Motor shaft for a robot's elbow; a slow 25 mm output tube passes through it with the cables. Positions are from the reducer's seat, positive toward the reducer.

- Oval cam of the reducer: seated at +22 mm on a 45 mm end, four M4 on 36.5 mm from 45°.
- Seal lip 45 mm, at +3 to +8.
- Front ball bearing 45 x 58 x 7, -6.1 to +0.9. It locates the shaft both ways, with a 1.5 mm snap ring in front.
- Rotor: bore 51, -14.5 to -44.5, bonded on from behind.
- Rear bearing 35 x 47 x 7, -58 to -51.
- Brake hub: bore 35, -77.6 to -83.6, 3 mm keyways at 0° and 180°.
- Encoder ring: bore 33, -88 to -92.
- Plain bush for the tube, 28 x 8 mm, in the rear end.
- 5.1 N m, 290 N thrust, 2420 rpm; the brake gives 3.5 N m. 1,000 yearly.

Torque is small; true running, a hard seal track and thin walls decide. I turn the shaft from 42CrMo4 tube, 114 mm long. The seal rubs at 5.7 m/s, so its track is hardened, and the journals are ground.

Diameters step so that everything goes on from its own end. The rotor seat is 50.96 mm and stops against a collar of about 53 mm. The bearing journals are 0.01 mm over size. The front inner ring lies between a 48 mm shoulder and a snap ring in a groove 44.2 mm in diameter, which carries the thrust with 0.05 mm of play.

The bore is 27.2 mm, which keeps 1.1 mm clear of the tube, and opens to 28 mm for the bush. Two opposite keyways, 1.8 mm deep, share the brake's torque. Over the bush seat they leave 1.7 mm of wall, so deeper ways or a wider bore are not to be had.

CAD program (CadQuery, mm):

```python
"""Medium shaft."""

import math
import cadquery as cq

FIT, FIT_SHARE = 0.04, 0.0007  # clearance of a spigot, off its diameter: the least, and as a share of it
SHAFT_PRESS = 0.01
BUSH_LENGTH = 8
LEAD = 0.5  # lead-in chamfer
METRIC = {2.5: (0.45, 2.05), 4: (0.7, 3.3)}  # pitch, drill
POINT = 140  # drill point angle
JOINT_TABLE = dict(
    cam_seat=(35, 22, 14),  # front end of the motor shaft
    cam_m=(4, 4, 2.5),
    cam_screw=(16, 14, 8),
    cam_web=(9, 7, 5),
    shaft_bore=(34, 28, 19),
    front_bearing=((50, 65), (45, 58), (30, 42)),  # 6810, 6809, 6806
    rear_bearing=((45, 58), (35, 47), (25, 37)),  # 6809, 6807, 6805
    carrier_flange=(8, 6, 5),
    stack=(50, 30, 16),
    winding=(6.5, 5.5, 4.5),
    rotor_bore=(72, 51, 33),
    magnet=(14, 12, 10),  # the brake's body
    key=((4, 10, 2.5), (3, 10, 1.8), (2, 8, 1.2)),  # for the brake's hub: size, length, depth in the shaft
    post=(35, 35, 30),  # standoffs under the encoder reader
)
CAM_SCREWS = 4
BEARING_W = 7
RETAINER_PLATE = 2
PROUD = 0.1
SNAP_RING = (2.3, 1.5)
SNAP_PLAY = 0.05
SNAP_GROOVE, SNAP_DEPTH = 1.6, 0.4  # its groove, which keeps it spread, so that it clings beyond the motor's top speed
WINDING_AIR = 1  # at both ends of the potted windings
REAR_FLANGE, REAR_SPIGOT = 10, 2
ARMATURE, AIR_GAP = 2.5, 0.1
KEYS = 2
KEY_AT = 2.5
ENCODER_HUB = 5
ENCODER_RING = 3
ENCODER_GAP = 2


class Joint:
    """One column of the table, and the levels along the axis that follow from it."""

    def __init__(self, column):
        size = {key: row[column] for key, row in JOINT_TABLE.items()}
        self.cam_seat = size["cam_seat"]
        self.cam_m = size["cam_m"]
        self.cam_screw = size["cam_screw"]
        self.cam_web = size["cam_web"]
        self.shaft_bore = size["shaft_bore"]
        self.front_bearing = size["front_bearing"]
        self.rear_bearing = size["rear_bearing"]
        self.rotor_bore = size["rotor_bore"]
        self.key = size["key"]
        self.seat = -size["carrier_flange"]
        self.bearing = self.seat - PROUD  # rear face of the fixed bearing
        self.groove = self.bearing + BEARING_W + SNAP_RING[1] + SNAP_PLAY - SNAP_GROOVE
        self.groove_d = self.front_bearing[0] - 2 * SNAP_DEPTH
        self.stack_top = self.seat - RETAINER_PLATE - WINDING_AIR - size["winding"]
        self.stack_end = self.stack_top - size["stack"]
        self.carrier_end = self.stack_end - size["winding"] - WINDING_AIR - REAR_SPIGOT
        self.rear_seat = self.carrier_end + REAR_SPIGOT
        self.rear = self.carrier_end - REAR_FLANGE
        self.disc = self.rear - size["magnet"] - ARMATURE - AIR_GAP
        self.reader = self.rear - size["post"]
        self.rings = self.reader + ENCODER_GAP
        self.shaft_end = self.rings + ENCODER_RING + 1
        self.cam_circle = (self.front_bearing[0] + self.shaft_bore) / 2


MEDIUM = Joint(1)


def broken(outline):
    """An outline of (r, z) corners, with those that carry a third number chamfered by it."""
    points = []
    for before, corner, after in zip(outline[-1:] + outline[:-1], outline, outline[1:] + outline[:1]):
        if not any(corner[2:]):
            points.append(corner[:2])
            continue
        for other in (before, after):
            share = corner[2] / math.dist(corner[:2], other[:2])
            points.append(tuple(a + (b - a) * share for a, b in zip(corner[:2], other[:2])))
    return points


def turned(outline):
    """A round piece about the z axis, from its half section."""
    return cq.Workplane("XZ").polyline(broken(outline)).close().revolve(360, (0, 0), (0, 1))


def spigot_radius(d):
    return (d - max(FIT, round(FIT_SHARE * d, 2))) / 2


def tapped(m, thread_depth):
    """A blind hole with the drill's point, and its thread at the major diameter."""
    pitch, d = METRIC[m]
    depth = thread_depth + 2 * pitch
    point = d / 2 / math.tan(math.radians(POINT / 2))
    return turned([(0, 0), (0, -depth - point), (d / 2, -depth), (d / 2, -thread_depth), (m / 2, -thread_depth), (m / 2, 0)])


def journals(j):
    """The shaft's ground seats for the encoder's ring, the rear and the front bearing: diameter, from, to."""
    ring = j.shaft_end + ENCODER_HUB - 1
    return (j.rear_bearing[0] - 2 - FIT, j.shaft_end, ring), (j.rear_bearing[0] + SHAFT_PRESS, ring, j.rear_seat), (j.front_bearing[0] + SHAFT_PRESS, j.bearing, j.cam_seat)


def shaft_outline(j):
    (hub, _), (rear, ring), (front, _) = ((d / 2, z) for d, z, _ in journals(j))
    rear_stop, front_stop, rotor, way = j.rear_bearing[0] / 2 + 1.5, j.front_bearing[0] / 2 + 1.5, spigot_radius(j.rotor_bore), j.shaft_bore / 2 - 0.4
    bush, bush_end = j.shaft_bore / 2, j.shaft_end + BUSH_LENGTH + 1
    return [(way, bush_end + 1), (bush, bush_end), (bush, j.shaft_end, 0.3), (hub, j.shaft_end, 0.3), (hub, ring), (rear, ring, 0.3), (rear, j.rear_seat),
            (rear_stop, j.rear_seat), (rear_stop, j.stack_end), (rotor, j.stack_end, LEAD), (rotor, j.stack_top), (rotor + 1, j.stack_top),
            (rotor + 1, j.stack_top + 2), (front_stop, j.stack_top + 2), (front_stop, j.bearing), (front, j.bearing), (front, j.cam_seat, LEAD), (way, j.cam_seat, 0.3)]


def cam_thread(j):
    return j.cam_screw - j.cam_web + 1.5


j = MEDIUM

part = turned(shaft_outline(j))

cam_hole = tapped(j.cam_m, cam_thread(j)).translate((j.cam_circle / 2, 0, j.cam_seat))
for k in range(CAM_SCREWS):
    part = part.cut(cam_hole.rotate((0, 0, 0), (0, 0, 1), 45 + k * 360 / CAM_SCREWS))

snap_groove = (
    cq.Workplane("XY", origin=(0, 0, j.groove))
    .circle(j.front_bearing[1] / 2)
    .circle(j.groove_d / 2)
    .extrude(SNAP_GROOVE)
)
part = part.cut(snap_groove)

key_size, key_length, key_depth = j.key
keyway = (
    cq.Workplane("YZ", origin=(j.rear_bearing[0] / 2 - key_depth, 0, j.disc - KEY_AT))
    .slot2D(key_length, key_size, 90)
    .extrude(key_size)
)
for k in range(KEYS):
    part = part.cut(keyway.rotate((0, 0, 0), (0, 0, 1), k * 360 / KEYS))

result = part
```
